Design the shaft that takes a motor's torque into an 8:1 planetary reducer. Datum: its rear end, z forwards.

- An encoder gear grips a 3 mm tail up to z 2.6 and must not slip.
- A circlip for a 5 mm shaft, 0.6 mm thick, sits from z 3.4 and holds a 15 N spring.
- Two bearings of 5 mm bore, 4 mm wide, start at z 6.2 and 14.8; the shaft slides into them.
- An aluminium rotor hub with a 5 mm bore fills z 18.8 to 26.8.
- Three 36-tooth planets, module 0.5, 20°, shift -0.4, run 12 mm from the axis from z 27.3 to 33.3. The fixed ring has 84 teeth.
- A bearing of 4 mm bore fills z 35 to 39.

Peak torque is 1.88 N m, at up to 3,240 rpm, reversing. 2,000 a year.

For 8:1 with an 84-tooth ring the sun needs 84 / 7 = 12 teeth, and so few are best cut into the shaft itself. A shift of +0.4 prevents undercut and lifts the root to 5.15 mm. Unshifted it would be 4.75 mm, and the hob would cut into the 5 mm shaft beside it.

The material is 16MnCr5, turned, hobbed and case-hardened. All journals are then ground in one holding, so sun and rotor share an axis. They are 0.01 mm under the bearings' bores. Hobbing and grinding on the same axis need a centre hole at each end, as the short, flatted and knurled tail is no seat for a chuck. The rear end has a 60° centre, 1 mm wide at the mouth, which leaves 0.6 mm to the flat.

The hub sits on two zones. A ground land with 0.01 mm of interference centres it, and a 4 mm knurl next to the sun cuts its own splines and drives. Torsion at 5 mm is 16 × 1,880 / (π × 125) = 77 MPa.

The circlip groove lies behind the hub, out of the torque's path. A flat on the tail drives the encoder gear. The teeth are 7 mm long, to overlap the planets at both ends.

The part in CadQuery (millimetres):

```python
"""Sun shaft."""

from math import acos, cos, degrees, pi, radians, sin, tan
import cadquery as cq

gear_housing_l, motor_housing_l = 17.5, 27.7
base_flange_t = 1.3
cover_t = 1
lead_in = 0.3
slide = 0.01
hub_press = 0.01
knurl_press = 0.1
front_bearing = (35, 44, 5, 37.5)  # 6707-2RS
rotor_bearing = (5, 13, 4, 7.6)  # 695-ZZ
pilot_bearing = (4, 9, 4, 5.6)  # 684-2RS
shaft_d, journal_d, pilot_journal_d = rotor_bearing[0], rotor_bearing[0] - slide, pilot_bearing[0] - slide  # fit g5: the rotor slides in
shoulder_t = 0.8
shoulder_h = 1
seal_relief = 0.2
module, pressure_angle = 0.5, 20
sun_teeth = 12
sun_shift = 0.4  # planets and ring take it negative
thinning = 0.012  # off each tooth; with planets and ring thinned alike, 6.9 arcmin of play at the output
sun_w = 7
sun_d = module * (sun_teeth + 2 + 2 * sun_shift)
cage_l = 6.8
washer_t = 0.2
planet_float = 0.2
planet_room_h = cage_l + 2 * washer_t + planet_float
knurl_l = 4  # straight knurl below the sun, which cuts its splines in the hub
clip_t, clip_groove_d, clip_groove_w = 0.6, 4.8, 0.7  # DIN 471 for a shaft of 5
wave_spring = (5.9, 7.5, 1.7)
spring_seat_t = 0.5
tail_d, tail_flat = 3, 1.1
centre_d, tail_centre_d = 2.2, 1  # centre holes in the shaft's front and rear ends
seal_gap = 0.55
socket_h = 5.2
power_leg_d = 1.5
pinion_h = 4.3
pinion_magnet = (5, 1.5)
sensor_gap = 0.7
magnet_to_shaft = 0.2
board_t = 1
chip_h = 0.9
base_z = cover_t
housing_z = base_z + base_flange_t
seam_z = housing_z + motor_housing_l
face_z = seam_z + gear_housing_l
front_bearing_z = face_z - shoulder_t - seal_relief - front_bearing[2]
flange_z = front_bearing_z - shoulder_t
pilot_bearing_z = flange_z + shoulder_h
planet_z = flange_z - (planet_room_h + cage_l) / 2
sun_z = planet_z + (cage_l - sun_w) / 2
socket_z = base_z + seal_gap
board_z = socket_z + (socket_h - power_leg_d) / 2 - board_t
encoder_z = board_z + board_t + chip_h + sensor_gap
upper_bearing_z, lower_bearing_z = 21.5, 12.9
clip_z = lower_bearing_z - wave_spring[2] - spring_seat_t - clip_t
shaft_z = encoder_z + pinion_magnet[1] + magnet_to_shaft


def polar(r, angle):
    return r * cos(radians(angle)), r * sin(radians(angle))


def spaced(count):
    return [360 * k / count for k in range(count)]


def above(foot, corners):
    """Corners (diameter, level, chamfer) of a turned piece, measured from its own foot."""
    return [(d, round(z - foot, 3), *cut) for d, z, *cut in corners]


def half_section(corners):
    """The sketch that a turned piece is revolved from."""
    points = [cq.Vector(d / 2, z) for d, z, *_ in corners]
    outline = []
    for k, (_, _, *cut) in enumerate(corners):
        corner = points[k]
        if cut:
            for neighbour in (points[k - 1], points[(k + 1) % len(points)]):
                outline.append(corner + (neighbour - corner).normalized() * cut[0])
        else:
            outline.append(corner)
    return cq.Workplane("XZ").polyline([(p.x, p.y) for p in outline]).close()


def gear_outline(m, teeth, shift, thin):
    """Involute teeth, the first centred on +X."""
    alpha = radians(pressure_angle)
    base_r = m * teeth / 2 * cos(alpha)
    root_r = m * (teeth - 2.5 + 2 * shift) / 2
    tip_r = m * (teeth + 2 + 2 * shift) / 2
    involute = lambda a: tan(a) - a
    half = lambda r: degrees((pi / 2 + 2 * shift * tan(alpha) - thin / m) / teeth + involute(alpha) - involute(acos(base_r / r)))
    flank = [(r, half(r)) for r in (base_r + (tip_r - base_r) * part for part in (0, 0.1, 0.35, 0.65, 1))]
    foot, step = flank[0][1], 360 / teeth
    outline = cq.Workplane("XY").moveTo(*polar(root_r, -foot))
    for a in spaced(teeth):
        rising = [polar(r, a - h) for r, h in flank]
        falling = [polar(r, a + h) for r, h in reversed(flank)]
        outline = (
            outline.lineTo(*rising[0])
            .spline(rising[1:], includeCurrent=True)
            .threePointArc(polar(tip_r, a), falling[0])
            .spline(falling[1:], includeCurrent=True)
            .lineTo(*polar(root_r, a + foot))
            .threePointArc(polar(root_r, a + step / 2), polar(root_r, a + step - foot))
        )
    return outline.close()


tower_z = upper_bearing_z + rotor_bearing[2]
shaft_top_z, knurl_z = pilot_bearing_z + pilot_bearing[2], sun_z - knurl_l
sun_shaft_section = above(shaft_z, [
    (0, shaft_z + tail_centre_d / 2 / tan(radians(30))), (tail_centre_d, shaft_z),
    (tail_d, shaft_z, lead_in), (tail_d, encoder_z + pinion_h), (journal_d, encoder_z + pinion_h, lead_in),
    (journal_d, clip_z), (clip_groove_d, clip_z), (clip_groove_d, clip_z + clip_groove_w), (journal_d, clip_z + clip_groove_w),
    (journal_d, tower_z), (shaft_d + hub_press, tower_z + lead_in), (shaft_d + hub_press, knurl_z),
    (shaft_d + knurl_press, knurl_z), (shaft_d + knurl_press, sun_z),
    (sun_d, sun_z), (sun_d, sun_z + sun_w, lead_in),
    (pilot_journal_d, sun_z + sun_w), (pilot_journal_d, shaft_top_z, lead_in),
    (centre_d, shaft_top_z), (0, shaft_top_z - centre_d / 2 / tan(radians(30)))])

# A ground land centres the hub and a knurl above it drives; the tail is knurled too, for the nylon pinion. Both are drawn smooth
shaft = half_section(sun_shaft_section).revolve(360, (0, 0, 0), (0, 1, 0))
tooth_gaps = (
    cq.Workplane("XY")
    .circle(sun_d)
    .extrude(sun_w)
    .cut(gear_outline(module, sun_teeth, sun_shift, thinning).extrude(sun_w))
    .translate((0, 0, sun_z - shaft_z))
)
shaft = shaft.cut(tooth_gaps)

# Flat for the encoder pinion
flat = cq.Workplane("XY", origin=(tail_flat, 0, 0)).box(
    tail_d, tail_d, encoder_z + pinion_h - shaft_z, centered=(False, True, False)
)
result = shaft.cut(flat)
```
